- Keeps a lifting deck from shifting sideways; cylinders beside it do the lifting. Each deck has four, so 160 are needed a year.
- Heights above the floor, deck lowered, in mm:
  - fixed bush: bore 50, from 339 to 379, PTFE lined
  - the post hangs from a flange on the deck, whose underside is at 420, its top end at 426 in a shallow socket. It is fitted and removed from above
  - on two posts, proximity switches below the bush watch the lower end, at 159 and 251. The end should leave the first just after the start and the second just before the top
- Stroke 100, at 10 mm/s.
- The deck may tilt by 0.8° while it rises.
- Side load: up to 2.4 kN in a hard stop, also with the deck raised.
- Dust, no regular greasing.

Tilt settles the diameter. In a bush 40 long, 0.8° needs nearly 0.6 mm of play, so the post is 49.4 in a bore of 50. A closer fit would jam as the deck tilts.

The switches settle the length. At 270 mm the lower end hangs at 156 and passes the two switches after about 3 and 95 mm of lift. Raised, it is at 256 and still reaches right through the bush.

With the deck up, 2.4 kN acts 161 mm below the flange: 0.39 kN m, or 33 MPa.

The post is turned from C45 bright bar, ground and hard chromed, since it slides dry on PTFE. A 3 mm chamfer at the foot finds the bush when the post is lowered in. The top has an M16 thread, 36 deep, so one screw from above holds it.

The part in FreeCAD (millimetres):

```python
"""Guide post, upright. z = 0 is its lower end, 156 above the floor with the deck lowered."""

import FreeCAD as App
import Part
from FreeCAD import Vector

POST_D = 50
POST_PLAY = 0.6
POST_L = 270

POST_TAP, POST_SHANK = 36, POST_D - POST_PLAY

post = Part.makeCylinder(POST_SHANK / 2, POST_L)
post = post.makeChamfer(3, [e for e in post.Edges if abs(e.CenterOfMass.z) < 0.01])
post = post.makeChamfer(1, [e for e in post.Edges if abs(e.CenterOfMass.z - POST_L) < 0.01])
post = post.cut(Part.makeCylinder(16 / 2, POST_TAP, Vector(0, 0, POST_L - POST_TAP)))

result = post
Part.show(result)
```
